A trolley's lift-off gate is latched at each end by a bolt that one hand raises and that falls shut by itself. From the gate's bottom wire, guides with 6 mm eyes of 2 mm wire stand 52.6 and 102.6 mm up on one vertical line, and a third stands 102.6 mm up, 46 mm to the side. On that side line a fixed keeper, 61.5 to 90.5 mm up, must be blocked when the bolt is down and free when it is up. The deck is 3 mm below the bottom wire's centre, and light goods may lean outward on the gate; the bolt must stay captive, lift with under 20 N and also serve to lift the 0.73 kg gate. The need is 16,000 a year.

One 5 mm S355 wire, bent like a staple with unequal legs, is bolt, handle and stop together. The long leg runs in the two guides in line. The top bar reaches 46 mm across, and the short leg hangs 60 mm down through the third guide to 47 mm, below the keeper.

It is free after 90.5 - 47.1 = 43 mm. At 47 mm a 14 mm foot on the long leg meets the lower guide. The short leg is then still in its guide, so the bolt cannot swing, and a further pull lifts the gate.

Shut, its top bends rest on the upper guides. It weighs about 34 g, so 0.3 N lifts it and gravity closes it with no spring. It is zinc plated, because paint would rub off where it slides. The foot is bent only after the leg is through its guides.

The part in CadQuery (millimetres):

```python
"""Drop bolt."""

from math import sqrt
import cadquery as cq

BOLT_D = 5
STAPLE_D = 2
GRID_D = 3.2
WIRE_R = 6
WIRE_TIP = 0.5
GUARD_H, MESH = 150, 50
PLAY = 0.5
RAILS = (MESH, 2 * MESH, GUARD_H - 9)
BOLT_REACH = 46
BOLT_PIN = 60
BOLT_FOOT = 14
BOLT_FOOT_Z = 1
STAPLE_R = (BOLT_D + STAPLE_D) / 2 + PLAY  # two staples guide a bolt's long leg and one its short leg
STAPLES = [z + (GRID_D + STAPLE_D) / 2 for z in RAILS[:2]]
BOLT_SEAT = WIRE_R - sqrt((WIRE_R - (BOLT_D + STAPLE_D) / 2) ** 2 - (WIRE_R - STAPLE_R) ** 2)  # from a level leg to the staple that its bend meets
BOLT_H = STAPLES[1] + BOLT_SEAT  # it hangs on the upper staples


def bolt_path():
    """Its foot is bent once the long leg is through the staples."""
    return (
        cq.Workplane("XZ")
        .moveTo(BOLT_FOOT, BOLT_FOOT_Z)
        .lineTo(WIRE_R, BOLT_FOOT_Z)
        .tangentArcPoint((-WIRE_R, WIRE_R))
        .lineTo(0, BOLT_H - WIRE_R)
        .tangentArcPoint((WIRE_R, WIRE_R))
        .lineTo(BOLT_REACH - WIRE_R, BOLT_H)
        .tangentArcPoint((WIRE_R, -WIRE_R))
        .lineTo(BOLT_REACH, BOLT_H - BOLT_PIN)
        .wire()
    )


path = bolt_path()
d = BOLT_D
tip = WIRE_TIP

stock = (
    cq.Workplane("YZ", origin=(BOLT_FOOT, 0, BOLT_FOOT_Z))
    .circle(d / 2)
    .sweep(path)
    .faces("%PLANE")
    .edges()
    .chamfer(tip)
)

result = stock
```
